This part is the fixed end stop for a robot's shoulder, in both directions. Datum: the shoulder axis and the reducer's flange face; angles run upward from forward horizontal.

The flange is 395 mm across. A 335 mm spigot stands 39 mm proud of it. Its 24 M12 screws, class 12.9, lie on a 368 mm circle, every 15° from 7.5°.

Forward, a rubber buffer on the arm arrives: 86 mm diameter, centred at radius 256 mm, 21 to 49 mm above the face. At the end of travel its leading side is at -9°.

Backward, a 92 mm rod eye arrives at radius 270 mm, 7 to 51 mm above the face, its centre then at -104°. It needs a bought buffer to land on, 30 mm across and 15 high, with a 10 mm M8 stud.

Both contacts should come 1 to 4° past the end of travel. The arm's solid metal passes 49 mm above the face, but 64 mm within 200 mm of the axis. The drive can push with 17.5 kN m. Twenty a year.

One ring segment can serve both directions, with an edge for each. It is flame-cut from 45 mm S355 plate, then drilled in a jig.

It runs from -89° to -11°. The arm's buffer meets the upper edge just under 2° past its travel. The lower edge has an M8 thread at radius 270 mm for the small buffer, which the rod eye reaches about 2° late.

The inner radius of 169.5 mm clears the spigot by 2 mm. The outer radius of 290 mm backs nearly the whole 86 mm buffer. At 45 mm thick, the segment overlaps 24 mm of that buffer's length and stays 4 mm off the arm.

Five of the reducer's own screw positions fall inside the segment, so longer M12 screws hold it. Their heads reach 57 mm above the face, 7 mm short of the arm there.

Their grip alone is too small: 5 x 72 kN x 0.15 friction x 0.184 m = 9.9 kN m, against 17.5. Under the full push the segment slips in its 13.5 mm holes until the screws bear in shear. The worst then carries about 45 kN, and a 12 mm shank of class 12.9 breaks at about 80 kN. This is to be tested, and the five screws are replaced after any such slip.

The push is 17.5 kN m / 0.256 m = 68 kN. Over 120.5 x 45 mm that is 13 MPa, plus about 34 MPa from its offsets.

The part in build123d (millimetres):

```python
"""J2 stop sector."""

import math
from collections import namedtuple
from build123d import *

def polar(radius, angle):
    return radius * math.cos(math.radians(angle)), radius * math.sin(math.radians(angle))


def bolt_circle(d, count, start=None):
    start = 180 / count if start is None else start
    return [polar(d / 2, start + k * 360 / count) for k in range(count)]


def corners(a, b, x=0, y=0):
    return [(x + i * a / 2, y + j * b / 2) for i, j in ((-1, -1), (1, -1), (1, 1), (-1, 1))]


PITCH = {3: 0.5, 4: 0.7, 5: 0.8, 6: 1, 8: 1.25, 10: 1.5, 12: 1.75, 16: 2, 20: 2.5, 24: 3}  # ISO 261 coarse
CLEAR = {3: 3.4, 4: 4.5, 5: 5.5, 6: 6.6, 8: 9, 10: 11, 12: 13.5, 16: 17.5, 20: 22, 24: 25}  # ISO 273 medium; M24 fine
Reducer = namedtuple("Reducer", "type rim spigot flange back front out hub bore case_bolts hub_bolts ratio rated peak grams")
RV = {"J1": Reducer("RV-500C", 520, 440, 40, 50, 85, 110, 380, 138, (12, 24, 485), (16, 12, 320), 200, 4900, 12250, 154000),
      "J2": Reducer("RV-700N", 395, 335, 36, 50, 75, 105, 290, 50, (12, 24, 368), (16, 12, 240), 249, 7000, 17500, 102000),
      "J3": Reducer("RV-500N", 325, 270, 30, 48, 50, 70, 236, 50, (12, 16, 300), (16, 12, 190), 201, 4900, 12250, 55000),
      "J4": Reducer("RV-80N", 189, 156, 16, 27, 34, 47, 130, 36, (8, 12, 174), (10, 8, 90), 81, 784, 1960, 9300),
      "J5": Reducer("RV-125N", 221, 182, 18, 22, 48, 58, 150, 24, (10, 12, 203), (12, 8, 82), 161, 1225, 3062, 13900),
      "J6": Reducer("RV-42N", 159, 132, 14, 24, 30, 42, 110, 32, (6, 12, 147), (8, 8, 60), 126, 412, 1029, 6300)}
Sector = namedtuple("Sector", "radius start end thickness")
STOP_SECTORS = {"J2": Sector(290, 271, 349, 45), "J3": Sector(235, -7, 75, 15)}
CRANK = 270
X, Y, Z = Vector(1, 0, 0), Vector(0, 1, 0), Vector(0, 0, 1)


def facing(normal, x=0, y=0, z=0):
    """The plane through a point that looks along an axis; its own x is X, or Y where it looks along X."""
    return Plane((x, y, z), Y if abs(normal.X) > 0.5 else X, normal)


def hull(circles, inset=0):
    """The outline stretched round circles (x, y, radius), listed anticlockwise."""
    circles = [(Vector(x, y), r - inset) for x, y, r in circles]
    if len(circles) == 1:
        return Face(Wire.make_circle(circles[0][1], Plane(circles[0][0])))
    pairs = list(zip(circles, circles[1:] + circles[:1]))
    normals = [math.degrees(math.atan2((b - a).Y, (b - a).X) - math.acos((r - s) / (b - a).length)) for (a, r), (b, s) in pairs]
    edges = []
    for k, ((a, r), (b, s)) in enumerate(pairs):
        sweep_angle = (normals[k] - normals[k - 1]) % 360
        edges.append(Edge.make_three_point_arc(*[a + Vector(polar(r, normals[k] - f * sweep_angle)) for f in (1, 0.5, 0)]))
        edges.append(Edge.make_line(a + Vector(polar(r, normals[k])), b + Vector(polar(s, normals[k]))))
    return Face(Wire(edges))


CENTRE = ((0, 0),)
Flat = namedtuple("Flat", "plane length width stock")
Recess = namedtuple("Recess", "plane length width stock")
Seat = namedtuple("Seat", "plane d depth cored lead", defaults=(0, 0.8))
Drilled = namedtuple("Drilled", "plane points d depth")
Tapped = namedtuple("Tapped", "plane points size depth")
Spotface = namedtuple("Spotface", "plane points d stock")
Slot = namedtuple("Slot", "plane points d travel depth blind", defaults=(False,))  # along the plane's y
RECESS_R = 10.5


def tap_drill(size):
    return round(size - PITCH[size] + 0.01, 1)


def machine(features):
    """Takes the machined features off the piece that is being built."""
    cuts = []

    def holes(f, d, z0, z1):
        return [Solid.make_cylinder(d / 2, z1 - z0, Plane(f.plane.location * Pos(x, y, z0))) for x, y in getattr(f, "points", CENTRE)]

    for f in features:
        if isinstance(f, Flat):
            cuts.append([Solid.extrude(Face.make_rect(f.length, f.width, f.plane), f.plane.z_dir * f.stock)])
        elif isinstance(f, Recess):
            outline = hull([(x, y, RECESS_R) for x, y in corners(f.length - 2 * RECESS_R, f.width - 2 * RECESS_R)])
            cuts.append([Solid.extrude(f.plane * outline, f.plane.z_dir * f.stock)])
        elif isinstance(f, Seat):
            cuts.append(holes(f, f.d, -f.depth, 0))
            if f.lead:
                cuts.append([Solid.make_cone(f.d / 2, f.d / 2 + f.lead, f.lead, f.plane.offset(-f.lead))])
        elif isinstance(f, Tapped):
            cuts += [holes(f, tap_drill(f.size), -f.depth - 2 * PITCH[f.size], 0), holes(f, f.size, -f.depth, 0)]
        elif isinstance(f, Spotface):
            cuts.append(holes(f, f.d, 0, f.stock))
        elif isinstance(f, Slot):
            outlines = [hull([(x, y + s * f.travel / 2, f.d / 2) for s in (-1, 1)]) for x, y in f.points]
            cuts.append([Solid.extrude(f.plane * outline, -f.plane.z_dir * f.depth) for outline in outlines])
        else:
            cuts.append(holes(f, f.d, -f.depth, 0))
    for tools in cuts:
        add(tools, mode=Mode.SUBTRACT)


def bolts(spec):
    return bolt_circle(spec[2], spec[1])


def sector_bolts(axis):
    _, start, end, _ = STOP_SECTORS[axis]
    return [(x, y) for x, y in bolts(RV[axis].case_bolts) if (math.degrees(math.atan2(y, x)) - start) % 360 < end - start]


SECTOR_BUFFER = Plane((*polar(CRANK, STOP_SECTORS["J2"].start), STOP_SECTORS["J2"].thickness / 2), Z, (*polar(1, STOP_SECTORS["J2"].start - 90), 0))


def sector_holes(axis):
    thickness = STOP_SECTORS[axis].thickness
    return [Drilled(facing(Z, z=thickness), sector_bolts(axis), CLEAR[12], thickness), *[Tapped(SECTOR_BUFFER, CENTRE, 8, 13)] * (axis == "J2")]


axis = "J2"

radius, start, end, thickness = STOP_SECTORS[axis]
with BuildPart() as sector:
    with BuildSketch():
        with BuildLine():
            inner, outer = (CenterArc((0, 0), r, start, end - start) for r in (RV[axis].spigot / 2 + 2, radius))
            Line(inner @ 0, outer @ 0)
            Line(inner @ 1, outer @ 1)
        make_face()
    extrude(amount=thickness, dir=Z)
    machine(sector_holes(axis))

result = sector.part
```
